This is the cover under an indoor robot that closes the battery's opening and carries the battery; 1,500 a year.

Datum: the centre of the opening, on the underside of the robot's bottom plate, 26 mm above the floor. The opening is 124 mm across (x) and 150 mm along (y). The plate has M5 threads at (±72, ±46). The battery weighs 4.8 kg and stands directly on the cover, level with the plate's underside. Allow three times its weight, 141 N, for jolts at lift sills.

Casters swing within 47 mm of (±84, ±135), and the tyres' inner faces are at x = ±132. Keep everything, screw heads included, at least 15 mm above the floor. Technicians take the cover off with bare hands on site.

A flat plate is enough, because the battery stands on it and nothing needs a raised edge. It is laser cut from 3.04 mm S235.

Between the screw rows, 144 mm apart, 141 N spread over the plate gives 141 x 144 / 8 = 2,540 N mm, or 10 MPa, and it sags less than 0.1 mm. Its underside is 23 mm above the floor, and button heads of 2.75 mm leave 20.

It is 166 mm square, so it laps the opening by 21 mm at the sides, where the screws are, and by 8 mm at the ends. The casters limit the length: their sweep begins 88 mm from the middle, and the cover ends at 83.

Four 5.5 mm holes take the screws. The corners have a 10 mm radius, tumbling breaks the cut edges for bare hands, and powder coating keeps rust off.

The part in build123d (millimetres):

```python
"""Battery hatch. Its underside lies on z = 0; the datum, on the underside of the robot's bottom plate, is at z = 3.04, the hatch's top face."""

from build123d import *

SIDES = (-1, 1)
CLEAR = {2.5: 2.9, 3: 3.4, 4: 4.5, 5: 5.5, 6: 6.6}  # clearance holes, ISO 273 medium


def corners(x, y):
    return [(sx * x, sy * y) for sy in SIDES for sx in SIDES]


HATCH, HATCH_T, HATCH_SCREW_AT = (166, 166, 10), 3.04, corners(72, 46)


def holes(spots, d, z=0.0, depth=30):
    """Upright holes, as solids to take away."""
    return [Solid.make_cylinder(d / 2, depth, Plane((x, y, z - 1))) for x, y in spots]


with BuildPart() as hatch:
    with BuildSketch():
        RectangleRounded(*HATCH)
    extrude(amount=HATCH_T)
    add(holes(HATCH_SCREW_AT, CLEAR[5]), mode=Mode.SUBTRACT)

result = hatch.part
```
